Steel balls of 3.175 mm leave a track in a carriage's end face, swing through half a turn and go back down a hole 7 mm away. The outer wall of that turn is a bowl in an end cap; this part is the inner wall. It lies in the cap, with the carriage's flat end face closing it in. About the turn's centre in that face, the cap offers a half-round seat of 1.1 radius, 5 mm long, and the ball path is 3.6 across on a radius of 3.5. From the seat out to the path's centre line the cap is open for the part's cheeks, 3.8 wide at the seat and narrowing to 3.6. Balls pass in grease at up to 0.4 m/s and push only lightly. 16,000 a year are dropped in by hand.

Half a spool does it. Its flat side lies against the carriage, and two trunnions of 1 mm radius, 4.8 long overall, drop into the cap's seat with 0.1 of play all round. Once the cap is screwed on, the part is trapped and needs no fixing.

The waist has a radius of 1.7, which is the path's 3.5 less half its width. Its groove is an arc of about 2 mm radius, wider than the ball's 1.59, so a ball is guided and cannot wedge.

At 16,000 a year it is moulded, in acetal, which slides well on steel and needs little grease. The flat side runs through the spool's axis, where the part is widest. So the mould parts there and nothing is undercut.

The part in CadQuery (millimetres):

```python
"""Turn guide. Half a spool, the inner wall of a turn. Its flat side lies on z = 0, its axis along Y"""

import math
import cadquery as cq

TURN_R = 3.5
WAY_D = 3.6
TIP = 0.3  # the cheeks' rims lie this far below the radius at which the round path is GUIDE_W wide
GUIDE_W = 2.8
TRUNNION_R = 1
GUIDE_L = 4.8

half, rim = GUIDE_W / 2, TURN_R - math.sqrt(WAY_D**2 - GUIDE_W**2) / 2
guide = (
    cq.Workplane("XY")
    .moveTo(rim - TIP, half - 0.25)
    .lineTo(rim - TIP, half + 0.2)
    .lineTo(TRUNNION_R, half + 0.25)
    .lineTo(TRUNNION_R, GUIDE_L / 2)
    .lineTo(0, GUIDE_L / 2)
    .lineTo(0, -GUIDE_L / 2)
    .lineTo(TRUNNION_R, -GUIDE_L / 2)
    .lineTo(TRUNNION_R, -half - 0.25)
    .lineTo(rim - TIP, -half - 0.2)
    .lineTo(rim - TIP, 0.25 - half)
    .threePointArc((TURN_R - WAY_D / 2, 0), (rim - TIP, half - 0.25))
    .close()
    .revolve(180, (0, 0, 0), (0, -1, 0))
)

result = guide
```
